The 0.8 mm plastic upper skin of an uncrewed aeroplane's wing needs a stiffener along a line 40 mm ahead of the hinge line, or it will buckle when the wing bends at 3.8 g. Along that line the skin's inner face lies about 14.6 mm above the hinge line at the root and 12.3 mm at the tip, gently bowed. The stiffener may run from 7 to 1,553 mm from the root. Seven 3 mm ribs cross it at every 197 mm and may be notched by 3 mm. Servos stand under it around 358 and 1,109 mm, with tops 11 mm above the hinge line. In the right wing only, a radio receiver lies under it around 1,447 mm, with its top at 7 mm. Each bay is 58 mm long. A year's output is 24, and one pattern should serve both wings.

Stiffness against buckling comes from depth, so this is a lath on edge: 2 mm thick and 8 mm deep. Spruce is light, stiff along the grain and easily bonded to the skin. I cut it by laser from thin sheet with the grain lengthwise. That gives the bowed upper edge directly, which a straight sawn strip would have to be forced into.

At each rib the two pieces half-lap. The lath keeps its top 3 mm and is slotted 3.4 mm wide from below, so it runs unbroken from root to tip while the rib keeps its lower part.

Over both servos and the receiver the lower edge is relieved for 58 mm, with 0.4 mm of clearance. Some 2 to 3 mm of depth stays over the servos, which are its weakest places. The receiver's relief is cut in both wings, because then the same lath can be turned round for either side.

The model, in CadQuery:

```python
"""Wing stringer 1. x runs from the wing's root and z up from the hinge line. The solid's y = 0 is the lath's own middle plane, which sits 40 ahead of the hinge line."""

import math
import cadquery as cq

PLAY = 0.2  # of a tab in its slot
ROWS = ((0, 270, 43), (520, 244, 39), (1040, 204, 35), (1560, 122, 25))  # x, nose to hinge line, thickness
BACK = 17
CAMBER = 0.015
SEAT = 0.95  # depth of the frame above
RIBS = tuple(range(197, 1400, 197))
LINKS = (376, 1127)
SERVO_WIDTH = 20
SERVO_Z = 1
LAP = 3
STRINGER_T = 2
RIB = 3
COVER_X = (-47, 11)
RECEIVER_X = (1423, 1465)
RECEIVER_Z = (-8, 7)


def fair(rows):
    """A batten through the rows: the natural cubic spline of each column over the first."""
    at = [r[0] for r in rows]
    step = [b - a for a, b in zip(at, at[1:])]
    bend = [[0.0] * len(rows[0]) for _ in rows]
    for _ in range(40):
        for k in range(1, len(rows) - 1):
            g, h = step[k - 1], step[k]
            bend[k] = [(6 * ((c - b) / h - (b - a) / g) - g * p - h * q) / (2 * (g + h))
                       for a, b, c, p, q in zip(*rows[k - 1:k + 2], bend[k - 1], bend[k + 1])]

    def row(s):
        k = max(i for i in range(len(step)) if at[i] <= s)
        t = (s - at[k]) / step[k]
        return [(1 - t) * a + t * b + (((1 - t) ** 3 - 1 + t) * p + (t ** 3 - t) * q) * step[k] ** 2 / 6
                for a, b, p, q in zip(rows[k], rows[k + 1], bend[k], bend[k + 1])][1:]
    return row


shape_at = fair(ROWS)


def foil_z(s, length, thick):
    """At the share s of the way from the nose to the hinge line: a NACA four-digit section, faired to the thickness back."""
    naca = lambda c: 5 * (0.2969 * math.sqrt(c) - 0.126 * c - 0.3516 * c ** 2 + 0.2843 * c ** 3 - 0.1015 * c ** 4)
    half = thick * naca(0.76 * s) + (BACK / 2 - thick * naca(0.76)) * s ** 3
    return half + 4 * CAMBER * length * s * (1 - s)


def skin_z(x, y, depth=0.0):
    """The height of the upper skin, at a depth under it."""
    length, thick = shape_at(x)
    here, ahead = (foil_z(1 + (y - d) / length, length, thick) for d in (0, 0.1))
    return here - depth * math.hypot(1, (here - ahead) / 0.1)


def stringer_z(x, y, depth=0.0):
    """At a depth under the edge by which a stringer is bonded to the skin."""
    return min(skin_z(x, y + s * STRINGER_T / 2, SEAT) for s in (1, -1)) - depth


y, start, end, depth = -40, 7, 1553, 8  # The upper skin buckles at 0.23 % of strain; 3.8 g gives it 0.10 %
stations = [start + (end - start) * k / 12 for k in range(13)]
outer = [(x, stringer_z(x, y)) for x in stations]
inner = [(x, stringer_z(x, y, depth)) for x in stations]
bays = [(x, SERVO_Z + SERVO_WIDTH / 2) for x in LINKS] + [(RECEIVER_X[1], RECEIVER_Z[1])]

lath = (
    cq.Workplane("XZ")
    .spline(outer)
    .lineTo(*inner[-1])
    .spline(inner[::-1])
    .close()
    .extrude(STRINGER_T / 2, both=True)
)

# half laps with the ribs
laps = (
    cq.Workplane("XZ")
    .pushPoints([(x, stringer_z(x, y, LAP) - 20 / 2) for x in RIBS if start < x < end])
    .rect(RIB + 2 * PLAY, 20)
    .extrude(STRINGER_T, both=True)
)

# over the servos and the receiver
covers = (
    cq.Workplane("XZ")
    .pushPoints([(x + sum(COVER_X) / 2, top + 2 * PLAY - 20 / 2) for x, top in bays])
    .rect(COVER_X[1] - COVER_X[0], 20)
    .extrude(STRINGER_T, both=True)
    .edges("|Y")
    .fillet(2)
)

result = lath.cut(laps).cut(covers)
```
